- Job: lock a syringe pump's carriage to its lead screw, and free it at the press of a finger, under 20 N, so that the carriage slides by hand.
- Screw (its axis is the datum): greased stainless steel, 6.35 mm outside, 4.7 mm root, right-hand buttress thread of 1.27 mm lead. Its 7° flank takes the thrust, up to 121 N; the other flank is at 45°. The thrust must not turn the screw back when power fails.
- Housing: an 11 mm blind bore in the carriage, square to the screw. It opens at the front face, 25.5 mm before the axis, and ends in a flat floor 13 mm behind it.
- Spring: 10 mm across, on that floor, pushing forward with 12.7 N at 8 mm length and 17.7 N at 6 mm.
- A 5.97 mm guide rod, parallel to the screw, crosses the bore 19 mm before the axis.
- Reagent drips and 70% ethanol reach it.
- 1,500 pieces a year.

The spring pushes forward, so the thread belongs on the rear wall of an opening round the screw. I make button and nut as one turned piece: a 10.95 mm stem with a 12.5 mm head.

The opening is a threaded 4.8 mm hole, overlapped by a plain 7.2 mm one set 2 mm forward. Pressed 2 mm, the plain hole is centred on the screw and clears it by at least 0.4 mm. The head's shoulder, 27.5 mm from the axis, then meets the carriage. The stem ends 5 mm behind the axis, which gives the spring its 8 mm.

Under thrust the 7° flank pushes the nut open with 121 x tan 7° = 15 N. The spring's 12.7 N and about 121 x 0.1 = 12 N of friction in the bore hold it shut.

A slot 6.2 mm wide and 8.4 mm long lets the rod through over the full travel and keeps the stem from turning.

Phosphor bronze runs well on greased steel. At a friction of 0.1 the friction angle is 5.7°, above the thread's 4.2° lead angle, so the screw should stay put; this is to be tested. The thread is cut in the full hole before the relief is milled, so the cut is not interrupted.

The part in build123d (millimetres):

```python
"""Half nut. The button and its stem along y; the screw runs along z, and only the rear wall of its opening is threaded."""

import math
from build123d import *

def tan(degrees):
    return math.tan(math.radians(degrees))


ROD_PITCH = 38
BLOCK_W = 51
SCREW_HOLE = 7.2
SCREW_D = 6.35
ROOT_D = 4.7
LEAD = 1.27
FLANK = 7
CREST = 0.15
ROOT_W, ROOT_PLAY = 0.45, 0.1  # the groove's foot is steep on both sides, as wide as the tool
GROOVE_H, NUT_MINOR = (SCREW_D - ROOT_D) / 2, ROOT_D + ROOT_PLAY
BUTTON_D, STEM_FRONT = 12.5, 37  # from the screw's axis
STEM_D, STEM_PLAY, STEM_BACK = 11, 0.05, 5
NUT_TRAVEL = 2
ROD_SLOT = 6.2
BUTTON_AT = BLOCK_W / 2 + NUT_TRAVEL  # its shoulder, which stops on the carriage
UP = (Align.CENTER, Align.CENTER, Align.MIN)
DOWN = (Align.CENTER, Align.CENTER, Align.MAX)
KNEE = (LEAD - CREST - ROOT_W - 2 * GROOVE_H * tan(FLANK)) / (1 - tan(FLANK))  # depth at which the 45 degree flank ends


def groove_walls(depth):
    """Where the steep wall and the other one lie at that depth, from the middle of the groove's foot."""
    steep = ROOT_W / 2 + (GROOVE_H - depth) * tan(FLANK)
    return -steep, steep + max(KNEE - depth, 0) * (1 - tan(FLANK))


def groove_turn(mouth, way):
    """One turn of the groove that opens at that diameter: the screw's (way 1), or the nut's (way -1), which is the same turned about."""
    corners = ((-0.05, 0), (GROOVE_H, 0), (GROOVE_H, 1), (KNEE, 1), (-0.05, 1))
    with BuildPart() as turn:
        with BuildSketch(Plane.XZ):
            Polygon(*[(mouth / 2 - way * depth, way * groove_walls(depth)[wall]) for depth, wall in corners], align=None)
        sweep(path=Helix(LEAD, LEAD, mouth / 2), is_frenet=True)
    return turn.part


SLOT_ENDS = (-ROD_PITCH / 2 - NUT_TRAVEL - 0.2, -ROD_PITCH / 2)

with BuildPart() as nut:
    with Locations(Plane.XZ.offset(BUTTON_AT)):
        Cylinder(BUTTON_D / 2, STEM_FRONT - BUTTON_AT, align=UP)
        Cylinder((STEM_D - STEM_PLAY) / 2, BUTTON_AT + STEM_BACK, align=DOWN)
    chamfer(nut.faces().sort_by(Axis.Y)[0].edges(), 0.8)
    chamfer(nut.faces().sort_by(Axis.Y)[-1].edges(), 0.3)
    Hole(NUT_MINOR / 2)
    with Locations(*[(0, 0, k * LEAD) for k in range(-6, 6)]):
        add(groove_turn(NUT_MINOR, -1), mode=Mode.SUBTRACT)
    with Locations((0, -NUT_TRAVEL)):
        Hole(SCREW_HOLE / 2)
    with BuildSketch():  # the front rod runs through this slot and keeps the stem from turning
        with Locations((0, sum(SLOT_ENDS) / 2)):
            SlotCenterToCenter(SLOT_ENDS[1] - SLOT_ENDS[0], ROD_SLOT, rotation=90)
    extrude(amount=STEM_D, both=True, mode=Mode.SUBTRACT)

result = nut.part
```
